On top of a robot vacuum cleaner, a dark trim piece covers the touch keys and borders the lid of the dirt bin. Sizes are from the body's centre, y rearward, z up from the deck face that it is bonded to.

- Lid: 88 wide, from y −94 to 61, top at z 3.5, to lie flush.
- Lid pivots: 4 mm pins on an axis at y 57.6, z −1, reaching x ±47.5. The deck's bearings are open above; this piece must close them.
- Key board: 64 × 20 × 0.8, centred at y −109 on the deck, with two pins 1.3 high. Three touch pads at x −22, 0 and 22; fingers must find them, and their lamps must show.
- Surrounding faceplate: 2 thick, with an opening 99.4 wide that begins at y −127.2 with 30.2 corner radii.
- A panel closes the rear from y 63.2.
- 100,000 a year.

The lamps must shine through, so this is smoke-tinted polycarbonate, injection moulded in a polished tool and gated on the front edge, where the seam hides the mark.

It is a U, open at the rear because the panel closes it there. The lid's opening is 88.6 wide, a 0.3 gap each side, which leaves side bars about 5 mm wide. The top is at 3.5, flush with the lid, and its outer edges are rounded by 0.8.

Over the key board the underside is hollowed by 1.8. That clears the 1.3 pins and leaves a 1.7 skin. Three round dimples, 0.3 deep, guide the finger; the touch pads sense through the 1.4 left there and 1 mm of air.

Near the rear, a groove of 4.3 diameter runs into each bar from below. It rises 1.15 into the frame and forms the upper part of the pivot's bearing, so the lid can't lift out once the frame is bonded down. A 1.7 wall remains outside it.

The model, in OpenSCAD:

```openscad
/*
Key frame. Here z is counted from the floor, so the deck face, z 0 in the brief, lies at Z_SEAT.
*/

$fn = 192;

WALL = 2.0;
Z_SEAT = 75;
Z_LID = 78.5;
SEAM = 0.3;
LID_HALF = 44;
LID_Y = [-94, 61];
FRAME_HALF = 49.5;
FRAME_NOSE = -127;
FRAME_R = 30;
PANEL_Y = 63.2;
KEY_Y = -109;
KEY_PITCH = 22;
LID_AXIS = [57.6, 74];
LID_PIVOT_D = 4;

FRAME_DRAFT = 1;
EDGE_R = 0.8;
EDGE_STEPS = 16;
eps = 0.01;
skin = 0.001;  // thickness of the slices that are hulled


module rect(x0, x1, y0, y1, r = 0) {
    offset(r = r) offset(delta = -r)
        translate([x0, y0]) square([x1 - x0, y1 - y0]);
}

module frame_outline(grow = 0) {
    back = PANEL_Y - 0.1 + 3 * grow;
    hull() {
        for (side = [-1, 1])
            translate([side * (FRAME_HALF - FRAME_R), FRAME_NOSE + FRAME_R])
                circle(FRAME_R + grow);
        rect(-FRAME_HALF - grow, FRAME_HALF + grow, back - 1, back);
    }
}

// The drafted plate, with its top edge rounded
module frame_body() {
    edge_z = Z_LID - EDGE_R;
    edge_inset = (edge_z - Z_SEAT) * tan(FRAME_DRAFT) + EDGE_R / cos(FRAME_DRAFT);
    hull() {
        translate([0, 0, Z_SEAT]) linear_extrude(skin) frame_outline();
        for (i = [0 : EDGE_STEPS]) {
            a = FRAME_DRAFT + (90 - FRAME_DRAFT) * i / EDGE_STEPS;
            translate([0, 0, edge_z + EDGE_R * sin(a) - skin])
                linear_extrude(skin)
                    offset(delta = -(edge_inset - EDGE_R * cos(a))) frame_outline();
        }
    }
}

// The opening for the lid widens upwards
module lid_opening() {
    lean = (Z_LID - Z_SEAT) * tan(FRAME_DRAFT);
    hull()
        for (end = [[Z_SEAT - eps, 0], [Z_LID, lean]])
            translate([0, 0, end[0]])
                linear_extrude(eps)
                    offset(delta = end[1])
                        rect(-LID_HALF - SEAM, LID_HALF + SEAM, LID_Y[0] - SEAM, 70);
}

module key_dish() {
    rotate_extrude()
        polygon([
            [0, Z_LID - 0.3], [4.8, Z_LID - 0.3], [5.5, Z_LID],
            [5.5, Z_LID + eps], [0, Z_LID + eps]
        ]);
}

module lid_pivot_seats() {
    translate([0, LID_AXIS[0], LID_AXIS[1]])
        rotate([90, 0, 90])
            cylinder(d = LID_PIVOT_D + 0.3, h = 2 * (LID_HALF + 3.8), center = true);
}


difference() {
    frame_body();
    lid_opening();
    for (k = [-1, 0, 1])
        translate([k * KEY_PITCH, KEY_Y, 0]) key_dish();
    translate([0, 0, Z_LID - 0.3])
        linear_extrude(0.3 + eps)
            rect(-26, 26, FRAME_NOSE + 1.6, FRAME_NOSE + 4.2, 1);
    // room for the key board
    translate([0, 0, Z_SEAT - eps])
        linear_extrude(Z_LID - 1.7 - Z_SEAT + eps)
            intersection() {
                frame_outline(-WALL);
                rect(-60, 60, -140, LID_Y[0] - SEAM - WALL);
            }
    lid_pivot_seats();
}
```
